Background: a port cage on a circuit board pokes through a window in a steel wall. Short earth springs bridge the gap at its two sides and, between the latches, at its underside. One part should serve all five places, which makes 300,000 a year.

Requirements, with distances back from the cage's mouth:
- Gap to the window's edge 0.6 mm; the wall is 1 mm thick, its middle at 3.0 mm.
- Free width 7.1 mm.
- Under the cage, the board begins at 7.5 mm and lies only 0.25 mm below the cage's floor. The spring must not bear on the board's edge.
- Heads of a partition, 0.6 mm wide and 0.125 mm high, stand on the underside in the middle of the width, from 0.6 to 2.6 mm. Its next feature begins at 10.6 mm.
- The cage enters the window from behind.

The underside is the hard place, so it sets the shape for all five. The spring has to be fixed behind the board's front edge, in a 0.25 mm gap, and still reach 0.6 mm at the wall.

It therefore rises in two steps. From the weld band, 9.2 to 10.5 mm behind the mouth, it climbs gently to a knee at 7.3 mm, just past the board's edge. Only from there does it rise steeply to the crest under the wall. At the board's edge the fitted spring takes 0.16 mm of the 0.25 mm, so the wall gets its whole force.

Two fingers make a width of 6.3 mm. The 0.8 mm slit between them clears the partition's heads.

Phosphor bronze 0.08 mm thick is formed in a progressive die, laser-welded to the cage and nickel-plated with it. The crest is formed 0.45 mm higher than it sits, for an estimated 0.6 N a finger.

CAD program (OpenSCAD, mm):

```openscad
/*
Short finger spring. They rise gently as far as a knee, so that those under the cage's floor clear the board's edge.
y = 0 is the weld band's rear edge, 10.5 mm behind the cage's mouth, and y runs toward the mouth; z is the height over
the cage's outside, so under the floor it points down. Drawn as fitted; free = true gives the shape to be formed.
*/

$fn = 96;

PITCH = 14.25;
FOIL_T = 0.08;
FOIL_R = 0.3;
FINGER_PITCH = PITCH / 4;
FINGER_SLIT = 0.8;
FINGER_BAND = 1.3;
FINGER_L = 6.2;
FINGER_NOSE = 2.6;
// short fingers: the knee's place, and its heights over the cage
FINGER_KNEE = 3.2;
KNEE_FREE = 0.2;
KNEE_FITTED = 0.13;
FINGER_PRESS = 0.45;
CAGE_GAP = 0.6;

BEND_STEPS = 8;  // facets a bend
eps = 0.01;

function heading(a, b) = atan2(b[1] - a[1], b[0] - a[0]);
function normal(angle) = [-sin(angle), cos(angle)];

// One skin's arc round a corner, between the headings a and b; side is 1 for the left skin, -1 for the right.
function bend(corner, a, b, t, r, side) =
    let (
        turn = sign(b - a),
        middle_r = r + t / 2,
        mitre = normal((a + b) / 2) / cos((b - a) / 2),
        centre = corner + turn * middle_r * mitre
    )
    [for (k = [0:BEND_STEPS])
        centre + (side * t / 2 - turn * middle_r) * normal(a + (b - a) * k / BEND_STEPS)];

function skin(points, t, radii, side) =
    let (
        last = len(points) - 1,
        headings = [for (i = [0:last - 1]) heading(points[i], points[i + 1])]
    )
    [
        points[0] + side * t / 2 * normal(headings[0]),
        for (i = [1:last - 1])
            each bend(points[i], headings[i - 1], headings[i], t, radii[i - 1], side),
        points[last] + side * t / 2 * normal(headings[last - 1])
    ];

// Section of a sheet whose middle runs through the points; one inside radius a corner.
module bent(points, t, radii) {
    upper = skin(points, t, radii, 1);
    polygon([
        each skin(points, t, radii, -1),
        for (i = [len(upper) - 1:-1:0]) upper[i]
    ]);
}

// A bent section in (y, z), drawn out evenly along x.
module strip(points, t, radii, width) {
    rotate([90, 0, 90])
        linear_extrude(height = width, center = true)
            bent(points, t, radii);
}

free = false;
count = 2;
knee = [FINGER_KNEE, free ? KNEE_FREE : KNEE_FITTED];

z = FOIL_T / 2;
crest = FINGER_BAND + FINGER_L;
high = free ? CAGE_GAP + FINGER_PRESS : CAGE_GAP;
nose = free ? 0.6 * CAGE_GAP : z;

module slits() {
    for (i = [0:1:count - 2])
        translate([(i - (count - 2) / 2) * FINGER_PITCH - FINGER_SLIT / 2, FINGER_BAND - 0.3, -eps])
            cube([FINGER_SLIT, crest + FINGER_NOSE, 2 + eps]);
}

difference() {
    strip(
        [[0, z], [FINGER_BAND, z], knee, [crest, high], [crest + FINGER_NOSE, nose]],
        FOIL_T,
        [FOIL_R, FOIL_R, 2],
        count * FINGER_PITCH - FINGER_SLIT
    );
    slits();
}
```
